Design the left arm of the touch boom on a walking robot's nose. It holds two lever switches and must itself take the push once the outer one has closed.

Measure x along the arm from the rear corner of its joint, and depth forward from its back. The centre section is a channel 12.7 mm square, 1.6 mm walls, open to the front; the arm leaves it at 43°, swept forward.

The switches measure 12.8 × 6.5 × 5.8 mm. Each has two M1.6 screws, 6.5 mm apart, centred at x = 76 and 104, 7.1 mm deep; they are driven from below. The outer lever's free tip is at x = 114.7, 16 mm deep, and must lead the arm by about 2 mm in the walking direction. Wires run back to the joint, protected.

Provide two spare M2.5 fixings: a vertical one at x = 89, 8.6 mm deep, and one through the back at x = 95. Wall contact: 32 N at the tip. Ten a year.

The switches need shelter on three sides and a free front, which is what a channel gives. The arm is 6063-T6 channel, 12.7 mm square with 1.6 mm walls, so it also matches the centre section. It is sawn, drilled, welded and then anodised.

The joint end is mitred at 21.5°, half the turn; the tip is cut square. At 115 mm long, its front corner stays about 2 mm behind the outer lever in the walking direction. A wall closes the switch first and then meets metal.

Inside there are 9.5 mm between the flanges. A 5.8 mm switch lies on the lower one and leaves room above for wires. Four 1.8 mm holes in that flange take the switch screws. The spare fixings have 2.9 mm holes, the vertical one through both flanges. There is also a small notch, 4 mm wide, in the upper rear edge.

At the joint, 32 N on a 76 mm lever gives about 21 MPa.

The model, in CadQuery:

```python
"""Left boom arm."""

from math import radians, tan
import cadquery as cq

CLEAR = {1.6: 1.8, 2: 2.4, 2.5: 2.9, 3: 3.4}  # clearance holes
CHANNEL = 12.7
CHANNEL_T = 1.6
BOOM_ARM = 115
BOOM_SWEEP = 43
BOOM_SWITCHES, BOOM_SWITCH_IN, BOOM_POST, BOOM_BACK_SCREW, BOOM_NOTCH = (76, 104), 7.1, (89, 8.6), 95, (77.5, 4, 2.5)
SMALL_SWITCH = (12.8, 6.5, 5.8, 1.5, 6.5, 2, -5.4, 5.3, 10.8, 3.2, 3.5)
SIDES = (-1, 1)


def channel(start, end, start_mitre, end_mitre):
    """A length of channel along x with its back on y = 0, open to -y."""
    inside = cq.Workplane("XY").box(end - start, CHANNEL, CHANNEL - 2 * CHANNEL_T).translate(
        ((start + end) / 2, -CHANNEL_T - CHANNEL / 2, 0)
    )
    return (
        cq.Workplane("XY")
        .polyline([
            (start, 0),
            (start + CHANNEL * tan(radians(start_mitre)), -CHANNEL),
            (end - CHANNEL * tan(radians(end_mitre)), -CHANNEL),
            (end, 0),
        ])
        .close()
        .extrude(CHANNEL / 2, both=True)
        .cut(inside)
    )


BOOM_SWITCH_SCREWS = [(x + s * SMALL_SWITCH[4] / 2, -BOOM_SWITCH_IN) for x in BOOM_SWITCHES for s in SIDES]

along, wide, deep = BOOM_NOTCH

post_hole = (
    cq.Workplane("XY")
    .moveTo(BOOM_POST[0], -BOOM_POST[1])
    .circle(CLEAR[2.5] / 2)
    .extrude(CHANNEL, both=True)
)
switch_holes = (
    cq.Workplane("XY", origin=(0, 0, -CHANNEL / 2))
    .pushPoints(BOOM_SWITCH_SCREWS)
    .circle(CLEAR[1.6] / 2)
    .extrude(CHANNEL_T, both=True)
)
back_hole = (
    cq.Workplane("XZ")
    .moveTo(BOOM_BACK_SCREW, 0)
    .circle(CLEAR[2.5] / 2)
    .extrude(CHANNEL_T, both=True)
)
notch = (
    cq.Workplane("XY", origin=(along, 0, CHANNEL / 2))
    .slot2D(2 * deep, wide, 90)
    .extrude(-deep)
)

arm = (
    channel(0, BOOM_ARM, BOOM_SWEEP / 2, 0)
    .cut(post_hole)
    .cut(switch_holes)
    .cut(back_hole)
    .cut(notch)
)

result = arm
```
